Eight of these rollers guide the saddle and boom of a welding manipulator, 480 a year, in air full of abrasive flux dust. Each runs on a steel rail 19 mm thick whose edge has two 45° flanks and a 3 mm flat tip; the tip lies 34.5 mm from the roller's axis, and one flank may press with 12 kN at a travel of up to 33 mm/s. The roller turns on a sealed double-row taper roller bearing, 52 mm outside and 37 mm wide, centred on the rail's mid-plane, and a fixed flange on the pin stands 24 mm from that plane on one side.

A 90° groove matches the rail's flanks and holds the roller both radially and sideways. Its root is a 2 mm land at 34 mm radius, so the rail's tip stays 0.5 mm clear and the flanks alone carry. The groove opens to 20 mm at the 86 mm rim, just wider than the rail, so the whole flank bears.

I turn it from C45 in two chuckings, harden the groove, and grind groove and bearing seat. The hardness belongs here, since each point of the groove meets the rail about four times per metre.

The seat is 51.98 mm, a light press on the bearing. A 4.5 mm lip with a 44 mm opening stops the bearing on one side and a circlip on the other, so it can be changed. Under the groove 8 mm of steel remains. The width of 46 mm leaves 1 mm to the pin's flange.

The model, in build123d:

```python
"""Guide roller."""

import math
from build123d import *

PZ = (0, 0, 1)
UP = (Align.CENTER, Align.CENTER, Align.MIN)
CUT = Mode.SUBTRACT
LEAD_IN = 0.5
ROLLER_D = 86
ROLLER_W = 46
ROLLER_APEX_R = 33
ROLLER_ROOT_W = 2
BEARING_OD = 52
BEARING_W = 37
BEARING_LIP_D = 44
CIRCLIP_GROOVE_D = 55
CIRCLIP_GROOVE_W = 2.15
ROLLER_BORE = BEARING_OD - 0.02


def rod(d, length, *starts, way=PZ, mode=Mode.ADD):
    with Locations(*[Plane(start, z_dir=way) for start in starts or [(0, 0, 0)]]):
        Cylinder(d / 2, length, align=UP, mode=mode)


def bore(d, length, *starts, way=PZ):
    rod(d, length, *starts, way=way, mode=CUT)


def holes(d, *points):
    with Locations(*points or [(0, 0)]):
        Hole(d / 2)


def turned(*profile, mode=Mode.ADD):
    """Revolves a closed profile of (radius, z) about z."""
    with BuildSketch(Plane.XZ) as half:
        Polygon(*profile, align=None)
    revolve(half.sketch, Axis.Z, mode=mode)


def shaft(outline):
    """Revolves an outline of (radius, z) that is solid to the axis."""
    turned((0, outline[0][1]), *outline, (0, outline[-1][1]))


def roller_outline(stock=0):
    """The rim with its 90 degree groove; `stock` is left on the flanks for grinding."""
    r, w, apex = ROLLER_D / 2, ROLLER_W / 2, ROLLER_APEX_R + stock * math.sqrt(2)
    half = [(apex + ROLLER_ROOT_W / 2, ROLLER_ROOT_W / 2), (r, r - apex), (r, w - 1.5), (r - 1.5, w)]
    return [*[(x, -z) for x, z in reversed(half)], *half]


with BuildPart() as p:
    shaft(roller_outline())
    holes(BEARING_LIP_D)
    bore(ROLLER_BORE, ROLLER_W, (0, 0, -BEARING_W / 2))
    bore(CIRCLIP_GROOVE_D, CIRCLIP_GROOVE_W, (0, 0, BEARING_W / 2))
    chamfer(p.edges().filter_by(GeomType.CIRCLE).group_by(Axis.Z)[-1].sort_by(SortBy.RADIUS)[0], LEAD_IN)

result = p.part
```
